- Seals the plate that closes a robot's base from below against dust, splashes and floor water.
- Datum: the base's vertical axis.
- Base: flat machined land, inner edge Ø590 mm, outer edge at the wall of its Ø624 recess, with twelve M5 threads on Ø605, the first at 15°.
- Plate: Ø620, 2 mm steel, with the same hole pattern.
- The land is 11 mm above the floor. Plate and 5 mm screw heads must fit in that height too.
- Some grease may drip on it from inside.
- Opened only for major service. 200 a year.

Grease inside and water outside point to NBR. A thickness of 1 mm squeezes to about 0.8, takes up small unevenness in a 2 mm plate, and leaves 3.2 mm between the screw heads and the floor.

The ring follows its neighbours: 620 outside, 590 inside. On that 15 mm band the 5.5 mm holes leave 4.75 of rubber on each side, so water has no short way past a screw. I keep it in one piece, since a joint would be the first place to leak.

For 200 a year it is cut by laser from sheet, with no cutting die to make and store. The screws are 157 mm apart on a thin plate, so the seal midway between them needs a test.

The part in build123d (millimetres):

```python
"""Bottom gasket."""

import math
from collections import namedtuple
from build123d import *

def rear(x, y=0, z=0):
    """A plane that looks backward; y and z are drawn on it."""
    return Plane((x, y, z), (0, 1, 0), (1, 0, 0))


def polar(r, angle, about=(0, 0)):
    return about[0] + r * math.cos(math.radians(angle)), about[1] + r * math.sin(math.radians(angle))


def ring(pcd, count, start=0):
    return [polar(pcd / 2, start + 360 * k / count) for k in range(count)]


CUTTER_R = 10
Seat = namedtuple("Seat", "floor d inner height lead fine bored", defaults=[0, False, False])
Back = namedtuple("Back", "floor d inner height")
Groove = namedtuple("Groove", "floor d inner height")
Oval = namedtuple("Oval", "floor circles band height")
Flat = namedtuple("Flat", "floor w h height r", defaults=[CUTTER_R])
Spot = namedtuple("Spot", "floors d height")
Tick = namedtuple("Tick", "floor length")
Holes = namedtuple("Holes", "mouths d depth thread reamed pitch", defaults=[0, False, 0])
TAP_DRILL = {3: 2.5, 4: 3.3, 5: 4.2, 6: 5, 8: 6.8, 10: 8.5, 12: 10.2, 16: 14, 20: 17.5}
CLEAR = {3: 3.4, 4: 4.5, 5: 5.5, 6: 6.6, 8: 9, 10: 11, 12: 13.5, 16: 17.5}
COVER_GASKET_T = 1
TICK = 0.6  # depth of an engraved line
CONE_ROOM = [(295, -30), (295, 54), (232, 192), (196, 177)]
BOTTOM_D = 620
BOTTOM_SCREWS = ring(605, 12, 15)


def band(circles, inset=0):
    """The face inside a band that runs anticlockwise round circles (x, y, r); a negative r is a hollow."""
    circles = [(Vector(x, y), r - inset) for x, y, r in circles]
    normals = []
    for (a, ra), (b, rb) in zip(circles, circles[1:] + circles[:1]):
        normals.append(math.atan2((b - a).Y, (b - a).X) - math.acos((ra - rb) / (b - a).length))
    on = lambda k, angle: circles[k][0] + Vector(math.cos(angle), math.sin(angle)) * circles[k][1]
    edges = []
    for k, (_, r) in enumerate(circles):
        start, end = normals[k - 1], normals[k]
        turn = (end - start) % math.tau if r > 0 else -((start - end) % math.tau)
        edges += [Edge.make_three_point_arc(on(k, start), on(k, start + turn / 2), on(k, end)), Edge.make_line(on(k, end), on((k + 1) % len(circles), end))]
    return Face(Wire(edges))


def turned(points):
    """A solid of revolution about z through (radius, z) points."""
    return Solid.revolve(Face(Wire.make_polygon([(r, 0, z) for r, z in points])), 360, Axis.Z)


def slab(plane, face, height, edge=0, taper=0, both=False):
    """A face drawn on a plane and raised (or sunk, by a negative height), with its far edges rounded, or those of both ends."""
    with BuildPart() as part:
        extrude(face, amount=abs(height), dir=(0, 0, 1), taper=taper)
        if edge:
            ends = part.faces().filter_by(Plane.XY).sort_by(Axis.Z)
            fillet([e for f in (ends if both else ends[-1:]) for e in f.edges()], edge)
    return plane.location * (part.part.solid() if height > 0 else part.part.solid().mirror(Plane.XY))


def disc(r, x=0, y=0):
    return Face(Wire.make_circle(r, Plane((x, y, 0))))


def rect(w, h, r=0, x=0, y=0):
    face = Face.make_rect(w, h, Plane((x, y, 0)))
    return face.fillet_2d(r, face.vertices()) if r else face


def polygon(points, r=0):
    face = Face(Wire.make_polygon(points))
    face = face if face.normal_at().Z > 0 else Face(Wire.make_polygon(points[::-1]))
    return face.fillet_2d(r, face.vertices()) if r else face


def drill_size(holes):
    return (holes.d - holes.pitch if holes.pitch else TAP_DRILL[holes.d]) if holes.thread else holes.d


def swept(f):
    """The room that one machining feature takes away."""
    if isinstance(f, Holes):
        r, major = drill_size(f) / 2, f.d / 2
        thread = [(major, -f.thread), (r, -f.thread)] if f.thread else []
        tool = turned([(0, 1), (major, 1), *thread, (r, -f.depth), (0, -f.depth - r / math.tan(math.radians(59)))])
        return [p.location * tool for p in f.mouths]
    if isinstance(f, Spot):
        return [Solid.make_cylinder(f.d / 2, f.height, p) for p in f.floors]
    if isinstance(f, Flat):
        return [f.floor.location * Solid.extrude(rect(f.w, f.h, f.r), (0, 0, f.height))]
    if isinstance(f, Oval):
        return [f.floor.location * Solid.extrude(Face(band(f.circles).outer_wire(), [band(f.circles, f.band).outer_wire()]), (0, 0, f.height))]
    if isinstance(f, Tick):
        return [f.floor.location * slab(rear(-f.length / 2), polygon([(0, -TICK), (2 * TICK, TICK), (-2 * TICK, TICK)]), f.length)]
    r, lead = f.d / 2, getattr(f, "lead", 0)
    mouth = [(r, f.height - lead), (r + lead, f.height), (r + lead, f.height + 0.5)] if lead else [(r, f.height)]
    return [f.floor.location * turned([(f.inner / 2, 0), (r, 0), *mouth, (f.inner / 2, mouth[-1][1])])]


def machine(features):
    """Takes the milled faces and seats, and then the holes, from the part that is being built."""
    for kinds in ((Flat, Oval, Back), (Seat,), (Spot, Tick, Groove), (Holes,)):
        if tools := [tool for f in features if isinstance(f, kinds) for tool in swept(f)]:
            add(tools, mode=Mode.SUBTRACT, clean=kinds == (Holes,))


outline = disc(BOTTOM_D / 2)
thickness = COVER_GASKET_T
holes = [(BOTTOM_SCREWS, CLEAR[5]), ([(0, 0)], 2 * CONE_ROOM[0][0])]
windows = ()
cuts = ()

with BuildPart() as part:
    with BuildSketch():
        add(outline)
        for points, d in holes:
            with Locations(points):
                Circle(d / 2, mode=Mode.SUBTRACT)
        for window in windows:
            add(window, mode=Mode.SUBTRACT)
    extrude(amount=thickness)
    machine(cuts)

result = part.part
```
